Wafers standing upright in a carrier rest on two of these, one on each side, 45° below the wafers' axis. Together they centre each wafer like a V-block.

Each wafer is 200 mm in diameter and 0.725 mm thick. There are 25 at 6.35 mm pitch, centred between the end frames, and they press on one piece with 9.2 N in total, along the 45° line. End frames stand 185.2 mm apart. Each has two M2 countersunk screws, 96 mm from the axis along that line and 5 mm to either side of it, reaching 3.1 mm in.

When the carrier is stood on end, the wafers must lie level with other shelves that sit 0.9 mm below the slots' middles. Keep a 90 mm wide opening under the wafers for a lifter. The rim should not bear on sharp edges. Service is 550 °C, water and isopropanol, with free draining. Quantity: 600 a year.

I want a pocket behind the slots so that they drain, but it removes the steel at the piece's middle, just where a flat floor would touch a round rim. The wafer would then sit on the edges of the remaining lands. Leaning each floor by 7° moves the contact to 100 × sin 7° = 12.2 mm from the middle. The lands run from 10 to 15 mm, so the rim bears over 2 mm from either edge.

The piece is milled from 13 × 30 mm 316L bar. Slots are 1.8 mm wide with parallel sides, which puts their faces 0.9 mm from the middle, level with the other shelves. Ridged tips lead the wafers in.

About 3 mm of steel, at the thinnest, stays behind each slot in two 5 mm lands. The wafers load the middle 159 mm, so the moment of 9.2 / 4 × (185 − 159 / 2) = 243 N·mm gives about 16 MPa, low even at 550 °C. The 4 mm end walls are tapped through into the pocket.

CAD program (build123d, mm):

```python
"""Support comb. A wafer's rim bears on the middle of each land, clear of its edges.

x runs outward along the 45° line and starts 89.5 mm from the wafers' axis; y = 0 is midway between the end frames.
"""

from math import cos, radians, sin, tan
from build123d import *

WAFER_D = 200
SLOTS, PITCH = 25, 6.35
END_TO_SLOT = 25.4  # from the carrier's end face, 6 mm outside the end frame, to the middle of slot 1
ROOT_R = 0.9
CREST, RIDGE_ANGLE = 0.3, 30  # each tooth's tip is a ridge that steers a leaning wafer in
VEE_DEPTH = (PITCH - CREST) / 2 / tan(radians(RIDGE_ANGLE))
SLOT_SPAN = (SLOTS - 1) * PITCH
LENGTH = SLOT_SPAN + 2 * END_TO_SLOT
SCREW_D = 2
NOSE = 6
FRAME_T = 3
CAP_L = LENGTH - 2 * NOSE
COMB_L, COMB_W, COMB_T = CAP_L - 2 * FRAME_T, 30, 13
END_WALL = 4
POCKET_DEPTH, POCKET_R, POCKET_FLOOR_R = 10, 2.5, 1
COMB_SCREWS = (-5, 5)
SLOPE_R = 89.5
SUPPORT_LAND, FLOOR_ANGLE, CREST_DEPTH = 5, 7, 1


def floor_depth(z):
    """Depth of a support comb's slots, z from its middle."""
    return (WAFER_D / 2 - abs(z) * sin(radians(FLOOR_ANGLE))) / cos(radians(FLOOR_ANGLE)) - SLOPE_R


SLOT_Y = [LENGTH / 2 - END_TO_SLOT - n * PITCH for n in range(SLOTS)]


def pocketed_bar(lower_land, upper_land, screws):
    """A bar pocketed from behind, so that its slots and threads break through and drain."""
    with BuildPart() as bar:
        Box(COMB_T, COMB_L, COMB_W, align=(Align.MIN, Align.CENTER, Align.CENTER))
        with BuildSketch(Plane.YZ.offset(COMB_T)):
            with Locations((0, (lower_land - upper_land) / 2)):
                RectangleRounded(COMB_L - 2 * END_WALL, COMB_W - lower_land - upper_land, POCKET_R)
        pocket = extrude(amount=-POCKET_DEPTH, mode=Mode.PRIVATE)
        add(pocket.fillet(POCKET_FLOOR_R, pocket.edges().group_by(Axis.X)[0]), mode=Mode.SUBTRACT)
        with Locations(*[Pos(COMB_T / 2, 0, z) * Rot(X=90) for z in screws]):
            Hole(SCREW_D / 2)
    return bar.part


def vees(depth):
    """The vees between the ridges of teeth whose crests lie at this depth."""
    with BuildSketch() as row:
        with GridLocations(0, PITCH, 1, SLOTS):
            Polygon((depth, (CREST - PITCH) / 2), (depth + VEE_DEPTH, 0), (depth, (PITCH - CREST) / 2), align=None)
    return row.sketch


bar, ridges = pocketed_bar(SUPPORT_LAND, SUPPORT_LAND, COMB_SCREWS), vees(CREST_DEPTH)
with BuildPart() as comb:
    add(bar)
    Box(2 * CREST_DEPTH, SLOTS * PITCH + CREST, COMB_W, mode=Mode.SUBTRACT)
    extrude(ridges, COMB_W / 2, both=True, mode=Mode.SUBTRACT)
    with BuildSketch(*[Plane.XZ.offset(y - ROOT_R) for y in SLOT_Y]):
        Polygon((0, -COMB_W), *[(floor_depth(z), z) for z in (-COMB_W, 0, COMB_W)], (0, COMB_W), align=None)
    extrude(amount=2 * ROOT_R, mode=Mode.SUBTRACT)

result = comb.part
```
